- Job: bring 300 W at 13.56 MHz from a tuner's output post to the stem of a plasma source.
- Datum: centre of the socket floor on the source; x right, y back, z up.
- Source socket: 6.1 mm bore, 11 mm deep, opening upward.
- Tuner socket: the same bore and depth, also opening upward, its floor at (112, 413, −1.7).
- Each socket has an M3 set screw from the side, 5 mm below its mouth.
- An earthed screen fills x −62 to −2, y 34 to 54, and reaches up to z = 129.3.
- Insulating sleeve and tape go over the lead; the sleeve is slid on from one end.
- The lead comes off whenever the source is lifted for cleaning.
- Indoor air. The machine's height limit is at z = 269.
- Quantity: 10 a year.

At 13.56 MHz most of the current flows in copper's outer 66 / √13.56 = 18 µm. A solid bar would carry no more than a tube, so I bend the lead from 6 × 0.8 mm copper tube. It is stiff enough to hold its own shape between the two sockets.

- **Ends:** both point straight down and fill the 11 mm sockets. With the tape cut and two set screws loosened, the lead lifts off upward.
- **Hump:** from the source the tube climbs and leans back past the top corner of the earthed screen, then falls to its level run. It clears the screen by about 14 mm.
- **Level run:** one straight line, 338 mm from corner to corner, leads to a point above the tuner's post.
- **Bends:** all have a 13 mm centre-line radius, and no branch or fitting interrupts the tube, so the sleeve can be threaded along it.

The part in OpenSCAD (millimetres):

```openscad
// RF lead. The origin is on the stem's axis at the bench's level, 780.7 mm below
// the brief's datum; x and y are the brief's.

$fn = 96;

SHEET = 2;
BOX_Y = 508;
DECK_Z = 336;
TUBE = 25;
INSET = SHEET + TUBE / 2;
Y_BOX = BOX_Y + INSET;
CX = 178;
CY = 209;
CHAMBER_H = 380;
ISO_T = 12;
WEB = 3.9;
CHAMBER_Z = DECK_Z + WEB;
LID_Z = CHAMBER_Z + CHAMBER_H + WEB;
SOURCE_Z = LID_Z + ISO_T + WEB;
STEM_AT = [22, -24];
LINE_D = 6;
LINE_WALL = 0.8;
LINE_BEND = 13;
PANEL_Y = Y_BOX + TUBE / 2;
PANEL_T = 3;
TUNER_X = 342;
TUNER_Y = PANEL_Y + PANEL_T;
COIL_POSTS = [[-30, 60], [30, 60]];
TERMINAL_TOP = 790;
LEAD_DEEP = 11;
TERMINAL_AT = [TUNER_X, TUNER_Y] + COIL_POSTS[0];
SOURCE_TOP = SOURCE_Z + ISO_T;
BUSH_TOP = SOURCE_TOP + 5;
WASHER_T = 1.6;
DISC_T = 0.9;
DISC_CONE = 0.1;
STEM_DISCS = 2;  // nested in each half of a stack
STACK_H = 2 * (WASHER_T + STEM_DISCS * DISC_T + DISC_CONE);
COUPLER_Z = BUSH_TOP + STACK_H;
COUPLER_H = 28;
LEAD_END = TERMINAL_AT - [CX, CY] - STEM_AT;
LEAD = [
    [0, 0, COUPLER_Z + COUPLER_H - LEAD_DEEP],
    [0, 0, 892],
    [0, 30, 936],
    [12, 90, 912],
    [LEAD_END[0], LEAD_END[1], 912],
    [LEAD_END[0], LEAD_END[1], TERMINAL_TOP - LEAD_DEEP]
];

function unit(v) = v / norm(v);

// Sections along the line from corner i on: [centre, direction, side].
// The side vector turns with each bend, so the tube does not twist.
function sections(corners, radius, i, side) =
    let (u = unit(corners[i] - corners[i - 1]))
    i == len(corners) - 1 ? [[corners[i], u, side]] :
    let (
        v = unit(corners[i + 1] - corners[i]),
        n = unit(v - (u * v) * u),
        turn = acos(u * v),
        start = corners[i] - radius * tan(turn / 2) * u,
        steps = ceil(turn * $fn / 360),
        bend = [
            for (k = [0 : steps])
                let (a = turn * k / steps)
                [
                    start + radius * (sin(a) * u + (1 - cos(a)) * n),
                    cos(a) * u + sin(a) * n,
                    side + (side * n) * ((cos(a) - 1) * n - sin(a) * u)
                ]
        ]
    )
    concat(bend, sections(corners, radius, i + 1, bend[steps][2]));

// Round tube along a polyline that starts straight up.
module bent_tube(corners, d, wall, radius) {
    side = [1, 0, 0];
    rings = concat([[corners[0], [0, 0, 1], side]],
                   sections(corners, radius, 1, side));
    n = $fn;
    last = 2 * n * (len(rings) - 1);

    // each section: n points outside, then n points inside
    points = [
        for (s = rings, r = [d / 2, d / 2 - wall], k = [0 : n - 1])
            let (a = 360 * k / n)
            s[0] + r * (cos(a) * s[2] + sin(a) * cross(s[1], s[2]))
    ];
    outside = [
        for (i = [0 : len(rings) - 2], k = [0 : n - 1])
            let (b = 2 * n * i, j = (k + 1) % n)
            [b + k, b + 2 * n + k, b + 2 * n + j, b + j]
    ];
    inside = [for (f = outside) [f[3] + n, f[2] + n, f[1] + n, f[0] + n]];
    start_face = [
        for (k = [0 : n - 1])
            let (j = (k + 1) % n)
            [k, j, n + j, n + k]
    ];
    end_face = [
        for (f = start_face)
            [last + f[3], last + f[2], last + f[1], last + f[0]]
    ];

    polyhedron(points, concat(outside, inside, start_face, end_face), convexity = 10);
}

bent_tube(LEAD, d = LINE_D, wall = LINE_WALL, radius = LINE_BEND);
```
